Each side of the robot's backpack has a shallow seat for a dark trim pad. The seats are 0.5 mm deep and 29.2 mm high, with a square front edge, and run out at the rear. Measured back from the seat's front edge, the pack's side ends at 14.9 mm at the bottom, 17.9 mm at mid-height and 19.6 mm at the top, where a chamfer begins. The pad must not overhang that chamfer.

The seat's floor is flat. The pad should read as a raised panel and give fingernails little to lift. No load otherwise; indoor play.

Two per robot, 120,000 a year. I'd like one part for both sides.

One part can serve both sides if it has no front face of its own, so this is a flat plate, the same from either side.

It is 1.2 mm thick. In the 0.5 mm seat that leaves 0.7 mm standing proud: enough to show as a panel, while the seat's walls cover the lower part of its edge, except at the rear. The height is 29 mm, 0.1 mm clear at each end.

The rear edge is bowed like the pack. The pad is 14.2 mm deep at the bottom and 18.7 mm at the top, so it ends a little short of the chamfer all the way up. Its two rear corners have 1 mm radii; the front ones are square like the seat.

ABS cements to the ABS pack. The mould is simple: the pad is sunk in one half under a flat plate, and gated on its edge.

CAD program (CadQuery, mm):

```python
"""Lower pad, drawn at its place in the robot: x forward, z up, y = 0 at mid-thickness.

Its front edge is at x = -36, 0.1 mm behind the seat's front edge, and its bottom at z = 192.
"""

import cadquery as cq

PAD_THICK = 1.2
LOWER_PAD = [(-36, 192), (-36, 221), (-54.7, 221, 1), (-53.3, 206, 60), (-50.2, 192, 1)]

part = (
    cq.Workplane("XZ")
    .polyline([p[:2] for p in LOWER_PAD])
    .close()
    .extrude(PAD_THICK / 2, both=True)
)

for x, z, radius in LOWER_PAD[2:]:
    part = part.edges(cq.selectors.NearestToPointSelector((x, 0, z))).fillet(radius)

result = part
```
